This rear plate of a three-wheel carriage on a printer's right upright also takes the lift from a vertical screw. From the upright's centre at the beam's mid-height (right and up positive), M5 axles stand at (29.8, 33) and (29.8, -33) mm, an adjuster with a 7.2 mm spigot, 2.2 mm long, turns about (-29.8, -17.5) mm, and all their shoulders end 13.5 mm behind the centre. The screw's axis is 10 mm left and 38 mm behind, and at the top of travel the screw ends 35.5 mm above the datum; its nut has a 22 mm flange 3.5 mm thick, a 10.2 mm body below it and M3 screw holes on a 16 mm circle, must stay fully on the screw, and can push with 154 N if the carriage jams; 2,000 plates are needed a year.

Wheels need an upright plate and the nut a level seat, so one 2.5 mm DC01 blank is laser-cut and folded once. The shelf runs rearward from the top edge, 30 mm wide, with a 10.6 mm hole for the nut's body and two M3 threads.

Its upper face is 31 mm above the datum. The nut's flange then ends at 34.5 mm, 1 mm below the screw's end at the top of travel.

The fold is the weak place. At 154 N, with the nut 23 mm from the plate's mid-thickness, bending is 154 × 23.25 / 31.25 = 115 MPa, under the 140 MPa at which this steel may start to yield. Notches beside the fold keep it from tearing the plate next to it.

The adjuster's hole is 7.4 mm. Its spigot is shorter than the plate is thick, so the washer behind clamps the plate and locks the setting. The plate is powder coated.

The part in FreeCAD (millimetres):

```python
"""Right rear plate."""

import math

import FreeCAD as App
import Part
from FreeCAD import Vector

PLATE, PLATE_R = 2.5, 2  # carriage plates and brackets
PLATE_BEND = PLATE + PLATE_R
CELL = 20
HALF_CELL = CELL / 2
WIDTH = 390
SIDE_X = WIDTH / 2
POST_X = SIDE_X - CELL
WHEEL_D = 23
WHEEL_BITE = 1.7
BEARING_625 = (5, 16, 5)
WHEEL_WEB = 1
SPACER_L = 8
SPACER_BORE = 5.2
WHEEL_STACK = 2 * BEARING_625[2] + WHEEL_WEB
WHEEL_OFF = WHEEL_D / 2 - WHEEL_BITE  # axle from the face of the rail
PLATE_OFF = WHEEL_STACK / 2 + SPACER_L  # plate from the middle of the rail
ECCENTRIC = 0.5
ECCENTRIC_HOLE = 7.4
SCREW_X = POST_X - HALF_CELL  # in line with the uprights' inner slots
SCREW_Y = 38
NUT_BODY = (10.2, 15)
NUT_HOLES = 16
Z_WHEEL_X, Z_WHEEL_UP, Z_WHEEL_DOWN = CELL + WHEEL_OFF, 33, 17
SHELF_Z, SHELF_W = 31, 30
NUT_AT = [(side * (SCREW_X - POST_X), SCREW_Y) for side in (-1, 1)]  # from the left and the right upright
NUT_SCREWS = [(k * NUT_HOLES / 2, 0) for k in (-1, 1)]
Y = Vector(0, 1, 0)
Z = Vector(0, 0, 1)


def outline(points, holes=()):
    """A face through (x, y) or (x, y, corner radius), less holes given as (diameter, centres)."""
    corners = [Vector(p[0], p[1], 0) for p in points]
    bends = []  # start, middle and end of each corner
    for i, p in enumerate(points):
        corner = corners[i]
        if len(p) == 2:
            bends.append((corner, corner, corner))
            continue
        radius = p[2]
        back = (corners[i - 1] - corner).normalize()
        ahead = (corners[(i + 1) % len(corners)] - corner).normalize()
        half = back.getAngle(ahead) / 2
        reach = radius / math.tan(half)
        middle = corner + (back + ahead).normalize() * (radius / math.sin(half) - radius)
        bends.append((corner + back * reach, middle, corner + ahead * reach))
    edges = []
    for i, (start, middle, end) in enumerate(bends):
        edges.append(Part.LineSegment(bends[i - 1][2], start).toShape())
        if len(points[i]) == 3:
            edges.append(Part.Arc(start, middle, end).toShape())
    face = Part.Face(Part.Wire(edges))
    for d, centres in holes:
        for x, y in centres:
            circle = Part.Circle(Vector(x, y, 0), Z, d / 2).toShape()
            face = face.cut(Part.Face(Part.Wire([circle]))).Faces[0]
    return face


def bend(a, b, out, turn, t, r, angle=90):
    """The bend that carries a sheet on from its edge a-b, on the inner face, and curls toward turn."""
    a, b = Vector(*a), Vector(*b)
    section = Part.Face(Part.makePolygon([a, b, b - turn * t, a - turn * t, a]))
    return section.revolve(a + turn * r, out.cross(turn), angle)


def z_wheels(side):
    """Axles of a Z carriage from its upright's middle at the beam's height: two outside, then the inner one."""
    return [(side * Z_WHEEL_X, Z_WHEEL_UP), (side * Z_WHEEL_X, -Z_WHEEL_UP), (-side * Z_WHEEL_X, -Z_WHEEL_DOWN)]


def rear_plate_holes(side):
    *outer, (x, z) = z_wheels(side)
    return [(SPACER_BORE, outer), (ECCENTRIC_HOLE, [(x, z - ECCENTRIC)])]


def shelf_relief(x, side):
    """The notch beside the shelf's bend, from the bend outward."""
    root = SHELF_Z - PLATE_BEND
    return [(x, root), (x, root - 1.5), (x + side * PLATE, root - 1.5)]


def add_shelf(plate, x0, x1, nut, edge, holes=()):
    """The plate with its shelf, folded rearward, with the seat of the lead nut."""
    face = PLATE_OFF + PLATE
    fold = bend((x0, face, SHELF_Z - PLATE_BEND), (x1, face, SHELF_Z - PLATE_BEND), Z, Y, PLATE, PLATE_R)
    shelf = outline(
        [(x0, face + PLATE_R), (x1, face + PLATE_R), *edge],
        [(NUT_BODY[0] + 0.4, [nut]), (3, [(nut[0] + x, nut[1] + y) for x, y in NUT_SCREWS]), *holes])
    shelf.translate(Z * SHELF_Z)
    return plate.multiFuse([fold, shelf.extrude(Z * -PLATE)]).removeSplitter()


left, right = (NUT_AT[1][0] + way * SHELF_W / 2 for way in (-1, 1))
profile = outline(
    [*shelf_relief(right, 1), (right + PLATE, 41, 4), (37, 41, 7), (37, -41, 7), (22.5, -41, 6), (22.5, -24, 3), (-45, -24, 8), (-45, 29, 8), (left - PLATE, 29, 1),
     *reversed(shelf_relief(left, -1))], rear_plate_holes(1))
profile.rotate(Vector(0, 0, 0), Vector(1, 0, 0), 90)
profile.translate(Y * PLATE_OFF)
plate = profile.extrude(Y * PLATE)
plate = add_shelf(plate, left, right, NUT_AT[1], [(right, SCREW_Y + 14, 6), (left, SCREW_Y + 14, 6)])

result = plate
Part.show(result)
```
